We need the front lid of a weatherproof pump box, 356 × 264 mm outside, which doubles as the control panel. Measure from the centre, seen from the front, right and up positive:

- battery gauge, 52 mm thread, at −108, 80
- test button, 12 mm, at −58, 80
- breaker, 12 mm neck, at 0, 93, with M4 screws at ±23, 67
- lamp, 22 mm, at 38, 96
- power switch, 30 mm, at 120, 87
- cable anchor, M4, at 66, 109
- circuit board, M3 screws at ±40, −41 and ±62, −88

The deepest unit reaches 36 mm behind the panel. A foam gasket 12 mm wide runs round the box's rim. Round posts of 18 mm diameter, centred at ±169, ±123, take the clamping screws and are welded into your corners. The lid may be 100 mm deep. It is too long for our 300 mm tumbler. Thirty a year.

At thirty a year this is a folded tray: 2 mm DC01 sheet, laser-cut with all its panel holes in the flat, then bent up on four sides. No tool is needed.

The edge of each wall is folded inward again to make a flange 12 mm wide. That gives the gasket a flat bed instead of a 2 mm edge, and it stiffens the rim between the corner screws. The corners are left open, with round notches of 9.2 mm radius at the panel, so the 18 mm posts drop in and the weld closes the gap.

The tray is 56 mm deep. The breaker, the deepest unit, ends 38 mm from the front, so everything on the panel stays behind the rim when the lid is laid down. Panel holes are 0.4 to 1 mm over their units' threads or necks. Open edges are to be brushed to a 0.2 mm break, because the tumbler is too small. The outer edges at the four corners have it, and so does the flange's free edge, on both faces: the laser leaves that edge sharp, and hands and leads pass it when the lid is open.

CAD program (build123d, mm):

```python
"""Pump lid. The panel's front lies at z = 0 and the rim at z = 56. Seen from the front, x runs to the left.
The heights given for the panel's units and the board are 348 more than those from the lid's centre."""

from build123d import *

BRUSHED_EDGE = 0.2  # the break on open cut edges of pieces that are too large to tumble
SHEET = 2
CORNER_R = 9
LID_DEPTH = 56
RIM_W, RIM_BEND = 12, 2  # the return flange on which the gasket lies
PUMP_BOX, PUMP_BOX_Z = (356, 264), 348
METER_AT, TEST_AT, BREAKER_AT, LIGHT_AT, POWER_AT, TIE_AT = (-108, 428), (-58, 428), (0, 441), (38, 444), (120, 435), (66, 457)
BREAKER_SCREWS = [(-23, -26), (23, -26)]
BOARD_Z = 285
BOARD_HOLES = [(-40, 22), (40, 22), (-62, -25), (62, -25)]
X, Y, Z = Vector(1, 0, 0), Vector(0, 1, 0), Vector(0, 0, 1)


def box_corners(size):
    return [(sx * (size[0] / 2 - CORNER_R), sy * (size[1] / 2 - CORNER_R)) for sx in (-1, 1) for sy in (-1, 1)]


PUMP_LID_HOLES = {"base": [(-x, z - PUMP_BOX_Z, d) for (x, z), d in (
    (METER_AT, 52.4), (TEST_AT, 12.4), (BREAKER_AT, 13), (LIGHT_AT, 22.4), (POWER_AT, 30.4), (TIE_AT, 4.5),
    *[((BREAKER_AT[0] + x, BREAKER_AT[1] + z), 4.5) for x, z in BREAKER_SCREWS], *[((x, BOARD_Z + y), 3.4) for x, y in BOARD_HOLES])]}
TRAY_NOTCH, TRAY_EAR = CORNER_R + 0.2, 5.9  # room round a corner post at the base, and at the walls
CUT = Mode.SUBTRACT
ON_FLOOR = (Align.CENTER, Align.CENTER, Align.MIN)


def rod(d, start, end, mode=Mode.ADD):
    """A round boss, or a round hole, between two points; a number stands for that height on the z axis."""
    start, end = (Vector(0, 0, p) if isinstance(p, (int, float)) else Vector(p) for p in (start, end))
    with Locations(Plane(start, z_dir=end - start)):
        Cylinder(d / 2, (end - start).length, align=ON_FLOOR, mode=mode)


size = PUMP_BOX
depth = LID_DEPTH
holes = PUMP_LID_HOLES

(w, h), brow = size, RIM_BEND + SHEET
with BuildPart() as part:
    with BuildSketch():
        Rectangle(w - 2 * CORNER_R, h - 2 * CORNER_R)
        with Locations(box_corners(size)):
            Circle(TRAY_NOTCH, mode=CUT)
        for x, y, d in holes.get("base", ()):
            with Locations((x, y)):
                Circle(d / 2, mode=CUT)
    extrude(amount=SHEET)
    for name, out, along, reach, length in (("right", X, Y, w, h), ("left", -X, Y, w, h), ("top", Y, X, h, w), ("bottom", -Y, X, h, w)):
        root = out * (reach / 2 - CORNER_R) + Z * CORNER_R
        with BuildSketch(Plane(root, x_dir=out, z_dir=out.cross(Z))):
            Circle(CORNER_R)
            Circle(CORNER_R - SHEET, mode=CUT)
            Rectangle(CORNER_R, CORNER_R, align=(Align.MIN, Align.MAX), mode=Mode.INTERSECT)
        extrude(amount=length / 2 - CORNER_R - TRAY_NOTCH, both=True)
        with BuildSketch(Plane(root + out * CORNER_R, x_dir=out, z_dir=out.cross(Z))):
            Rectangle(SHEET, depth - CORNER_R - brow, align=(Align.MAX, Align.MIN))
        extrude(amount=length / 2 - CORNER_R - TRAY_EAR, both=True)
        with BuildSketch(Plane(out * (reach / 2 - brow) + Z * (depth - brow), x_dir=out, z_dir=out.cross(Z))) as rim:
            Circle(brow)
            Circle(RIM_BEND, mode=CUT)
            Rectangle(brow, brow, align=Align.MIN, mode=Mode.INTERSECT)
            with Locations((0, RIM_BEND)):
                Rectangle(RIM_W - brow, SHEET, align=(Align.MAX, Align.MIN))
            chamfer(rim.vertices().group_by(Axis.X)[0], BRUSHED_EDGE)  # the flange's free edge, on both faces
        extrude(amount=length / 2 - CORNER_R - TRAY_NOTCH, both=True)
        for place, height, d in holes.get(name, ()):
            spot = out * reach / 2 + along * place + Z * height
            rod(d, spot, spot - out * SHEET, CUT)
        chamfer(part.edges().filter_by(Axis.Z).group_by(Axis((0, 0, 0), out))[-1], BRUSHED_EDGE)
    chamfer(part.faces().sort_by(Axis.Z)[0].outer_wire().edges().filter_by(GeomType.CIRCLE), BRUSHED_EDGE)

result = part.part
```
